A plastic track wheel must keep its place along its axle, and mud must stay off its bearings' seals. On a 20 mm axle, measured from the wheel's middle, the inner ring's outer face lies at 56 mm and the frame plate at 79 mm. The ring is about 29 mm across its land, the bearing 47 mm and its seat in the wheel 49 mm, and the wheel's face is level with the bearing inside a recess 6 mm deep and 84 mm wide at its floor. The wheel turns while this piece stands still, the wheel swells in the wet, so 0.3 mm of play is needed, turning the vehicle pushes sideways with 0.6 kN, and 240 pieces are used a year.

One turned piece can both space the wheel and shield the bearing. Acetal suits it: it does not rust, takes up little water and runs without harm if the wheel brushes it.

The length is 22.7 mm in a 23 mm gap, which leaves the 0.3 mm for swelling. The 26 mm nose is smaller than the inner ring's land, so it touches only the ring that stands still. With its chamfered 20.5 mm bore it bears on about 168 mm², and 0.6 kN gives 3.6 MPa, which is low for acetal.

A flange 54 mm across and 2 mm thick stands 1 mm off the bearing. It overlaps the 49 mm seat all round and lies inside the wheel's recess, so mud has to pass a narrow gap before it meets the seal. Everything is turned about one axis from rod, so no tool has to be paid for.

The model, in CadQuery:

```python
"""Long spacer. Z is the axle's axis and points from the bearing to the frame plate; z = 0 is the nose's face on the inner ring, 56 mm from the wheel's middle."""

import cadquery as cq

WHEEL_HALF = 62
DISH_DEPTH = 6
BEARING_OUT = WHEEL_HALF - DISH_DEPTH
SPACER_D = 26
SPACER_BORE = 20.5
SHIELD_D, SHIELD_T, SHIELD_GAP = 54, 2, 1  # the flange keeps mud off the bearing's seal
WHEEL_FLOAT = 0.3
FRAME_HALF = 79
CHAMFER = 0.5

length = FRAME_HALF - BEARING_OUT - WHEEL_FLOAT

back = SHIELD_GAP + SHIELD_T

# Half section about Z through (radius, z)
half_section = [
    (SPACER_BORE / 2 + CHAMFER, 0),
    (SPACER_D / 2, 0),
    (SPACER_D / 2, SHIELD_GAP),
    (SHIELD_D / 2, SHIELD_GAP),
    (SHIELD_D / 2, back - CHAMFER),
    (SHIELD_D / 2 - CHAMFER, back),
    (SPACER_D / 2, back),
    (SPACER_D / 2, length - CHAMFER),
    (SPACER_D / 2 - CHAMFER, length),
    (SPACER_BORE / 2 + CHAMFER, length),
    (SPACER_BORE / 2, length - CHAMFER),
    (SPACER_BORE / 2, CHAMFER),
]

result = cq.Workplane("XZ").polyline(half_section).close().revolve(360, (0, 0, 0), (0, 1, 0))
```
